- A cockpit stands on three of these, each over one leg of a motion platform. The cockpit's frame is flat and is drilled to suit.
- Datum: platform centre, u outward along the pad's axis, v across.
- Below lie the 3.4 mm flanges of two beams, with a gap within v ±15, and a second plate under them. That plate has 9 mm holes on the axis at u 400, 445, 490 and 596, which let the ends of the cockpit's screws through.
- Screws from above clamp the stack: M10 at u 502 and 584, v ±40, which also hold the joint blocks; M8 at u 468 and 607, v ±58, and at u 402, v ±88.
- The leg's ball joint is centred at u 543. Its head has a radius of 35 mm and comes within 18 mm of the pad's underside.
- Load: 183 kg of cockpit at rest, up to 7.6 kN in motion.
- 300 a year.

The cockpit's frame lies flat on this plate, so nothing may stand proud. All ten clamping screws are countersunk. A 22.5 mm sink for M10 goes 5.75 mm deep, and in a 9.53 mm plate that leaves nearly 4 mm of straight hole below it.

The same thickness gives the cockpit's M8 threads more than one diameter of engagement. There are four, on the axis at u 400, 445, 490 and 596, above the gap between the beams. None lies over the ball joint: the nearest are 53 mm from its centre, so even a long screw passes the 35 mm head.

The outline is 160 mm wide along the joint blocks and spreads to 245 mm inboard, to reach the screws at v ±88. It is laser cut from S355. The holes are then drilled in a jig and countersunk or tapped, which keeps the pattern alike on all pads.

CAD program (OpenSCAD, mm):

```openscad
// Top pad. The origin is on its underside at u 543, v 0; x runs along u, y along v and z up.

$fn = 96;
eps = 0.01;

PLATE_T = 9.53;
CLEAR = [[8, 9], [10, 11]];
BALL_U = 543;
BLOCK_V = [29, 51];
BLOCK_SCREW_U = 41;
BEAM_TIP = 621;
PAD = [[BEAM_TIP, 63, 4], [606, 80, 4], [461, 80, 6], [384, 124, 6], [372, 112, 4]];
PAD_SCREWS = [[607, 58], [468, 58], [402, 88]];
PAYLOAD_US = [400, 445, 490, 596];
BLOCK_MID = (BLOCK_V[0] + BLOCK_V[1]) / 2;
BLOCK_SCREWS = [for (k = [-1, 1]) [BALL_U + k * BLOCK_SCREW_U, BLOCK_MID]];
COUNTERSINK = [[8, 18], [10, 22.5]];  // ISO 10642

// The points and their mirror images across the x axis, in order round an outline.
function both(points) = concat(
    points,
    [for (i = [len(points) - 1 : -1 : 0]) [points[i][0], -points[i][1], points[i][2]]]
);

function xy(p) = [p[0], p[1]];
function unit(v) = v / norm(v);

// The arc of radius r that rounds corner p between its neighbours a and b.
function corner(a, p, b, r) =
    let (
        u = unit(a - p),
        w = unit(b - p),
        half = acos(u * w) / 2,
        centre = p + unit(u + w) * r / sin(half),
        from = p + u * r / tan(half) - centre,
        start = atan2(from[1], from[0]),
        turn = sign(u[1] * w[0] - u[0] * w[1]) * (180 - 2 * half),
        steps = ceil(abs(turn) * $fn / 360)
    )
    [for (i = [0 : steps])
        let (angle = start + turn * i / steps)
        centre + r * [cos(angle), sin(angle)]];

// A polygon; the third number rounds that corner.
module outline(points) {
    n = len(points);
    polygon([
        for (i = [0 : n - 1])
            each corner(
                xy(points[(i + n - 1) % n]),
                xy(points[i]),
                xy(points[(i + 1) % n]),
                points[i][2]
            )
    ]);
}

// A through hole for a countersunk screw of size d, with its head at the top face.
module countersunk_hole(d) {
    hole = lookup(d, CLEAR);
    head = lookup(d, COUNTERSINK);
    depth = (head - hole) / 2;  // 90 degree head

    translate([0, 0, -eps])
        cylinder(h = PLATE_T + 2 * eps, d = hole);
    translate([0, 0, PLATE_T - depth])
        cylinder(h = depth + eps, r1 = hole / 2, r2 = head / 2 + eps);
}

module screw_holes(d, places) {
    for (place = places, side = [-1, 1])
        translate([place[0], side * place[1], 0])
            countersunk_hole(d);
}

translate([-BALL_U, 0, 0])
    difference() {
        linear_extrude(height = PLATE_T)
            outline(both(PAD));

        // payload threads M8
        for (u = PAYLOAD_US)
            translate([u, 0, -eps])
                cylinder(h = PLATE_T + 2 * eps, d = 8);

        screw_holes(10, BLOCK_SCREWS);
        screw_holes(8, PAD_SCREWS);
    }
```
